Needed: the top member of a survey boat's stern arch, 40 a year, in salt spray. Positions are x aft of amidships, y off the centreline and z above the ground.

- Two legs come up beneath it, with their tabs' tops at z 507 and M5 holes at x 422 and 452, y ±154.
- A satellite antenna, 152 across, stands on the centreline at x 466, held by a 5/8 inch bolt from below. Its cable plug, 14 across, hangs 52 mm ahead of the bolt and reaches below the top of this part.
- Side lights on M12 studs stand at x 416, y ±214.
- A whip antenna on an M12 stud stands at x 444, y 126. Some customers want it to port.

People will lift or lean on it, so allow 100 N at the middle.

The antenna stands 50 mm further aft than the lights, so the bar sweeps back in a curve between them. Everything mounts on one level, so a flat plate is enough: 4 mm 5052, laser cut with no bends, then powder coated.

At the middle it is 66 wide, from x 433 to 499. The antenna's plug ends at x 421, so it hangs 12 mm clear of the front edge. With 100 N on the 308 mm between the legs' screws, the moment is 7.7 N m. The section through the 16.5 mm bolt hole has 132 mm³, which gives 58 MPa.

The ends are rounded about the side lights and reach y ±240.6. Holes of 12.5 take the M12 studs, and the whip's hole has a twin to port, so it can go on either side.

The model, in CadQuery:

```python
"""Crossbar. A flat bar that sweeps aft to the antenna; the whip's hole has a spare twin to port."""

import cadquery as cq


def twin(place):
    """The same place on the port side."""
    x, y = place
    return (x, -y)


def pair(place):
    return [twin(place), place]


SIDES = (-1, 1)
BRACKET = 4
CLEAR = {3: 3.4, 4: 4.5, 5: 5.5, 6: 6.6, 8: 9}
ARCH_Z = 511
ARCH_BOLTS = [(x, side * 154) for side in SIDES for x in (422, 452)]
BAR_WIDE, BAR_END_R = 62, 25
SIDE_LIGHTS = pair((416, 214))
LIGHT_HOLE = 12
WHIP = (444, 126)
WHIP_HOLE = 12
ANTENNA_HOLE = 16.5
ANTENNA = (466, 0)


middle, (end_x, end_y) = ANTENNA[0], SIDE_LIGHTS[1]
fore, aft = (end_x - BAR_END_R, end_y - 9), (end_x + BAR_END_R, end_y + 9)
tip = (end_x - 9, end_y + BAR_END_R)
bar = (
    cq.Workplane("XY", origin=(0, 0, ARCH_Z - BRACKET))
    .moveTo(*twin(fore))
    .threePointArc((middle - (BAR_WIDE / 2 + 2), 0), fore)
    .threePointArc(tip, aft)
    .threePointArc((middle + (BAR_WIDE / 2 + 2), 0), twin(aft))
    .threePointArc(twin(tip), twin(fore))
    .close()
    .extrude(BRACKET)
)
for places, d in (
    (ARCH_BOLTS, CLEAR[5]),
    (SIDE_LIGHTS, LIGHT_HOLE + 0.5),
    (pair(WHIP), WHIP_HOLE + 0.5),
    ([ANTENNA], ANTENNA_HOLE),
):
    bar = bar.faces(">Z").workplane(origin=(0, 0, ARCH_Z)).pushPoints(places).hole(d)

result = bar
```
